Three joints between the square housing sections behind a motor have to keep out dust and splashes (IP54). One gasket should serve all three.

- In each joint, metal stops hold the faces 0.8 mm apart where the gasket lies.
- Two joints have a raised land inside the gasket: 50.6 mm square, corners cut by 7.4 mm.
- The third has four round tubes instead, 5.6 mm across, at (±22.2, ±17) from the centre.
- The smallest section is 56.2 mm square outside, corners cut by 3.5 mm. Before it is squeezed, the gasket may lie flush with it, no further.
- Holes of 5.5 mm open into the joint faces at (±21.2, ±22.8); the seal has to pass outside them.
- Motor side near 90 °C.
- 30,000 a year.

Sheet silicone keeps its spring at 90 °C, and a flat ring can be cut on a simple steel-rule die. At 1.0 mm free thickness the 0.8 mm gap squeezes it by a fifth; the metal stops set that, not the screws.

The ring is 56.2 mm square outside and 50.8 mm inside, so it is 2.7 mm wide along the sides. It starts 0.1 mm clear of the land and is flush with the smallest section, so the squeezed rubber bulges slightly at the seam.

The inner corners are cut by 7.4 mm, like the land's, and the outer ones by 3.5 mm. That makes the corners 6.6 mm wide, and at least 2.5 mm of rubber remains outside the 5.5 mm holes. The same inner edge clears the four tubes by just under 0.2 mm, so one cutting die covers all three joints.

CAD program (CadQuery, mm):

```python
"""Housing gasket. Two lie round the encoder housing's lands, the third round the barrier's four sleeves."""

import cadquery as cq

GASKET_T, GASKET_GAP = 1, 0.8  # free and squeezed
SQUEEZE = (GASKET_T - GASKET_GAP) / 2
CORNER = 3.5
LAND_W = 50.6
LAND_CORNER = 7.4
BARRIER_W = 56.4


def case_outline(width, corner=CORNER, radius=1):
    """The chamfered square of everything between stator and electronics."""
    return (
        cq.Workplane("XY")
        .rect(width, width)
        .extrude(GASKET_T)
        .edges("|Z")
        .chamfer(corner)
        .edges("|Z")
        .fillet(radius)
    )


result = case_outline(BARRIER_W - 2 * SQUEEZE).cut(
    case_outline(LAND_W + 2 * SQUEEZE, LAND_CORNER)
)
```
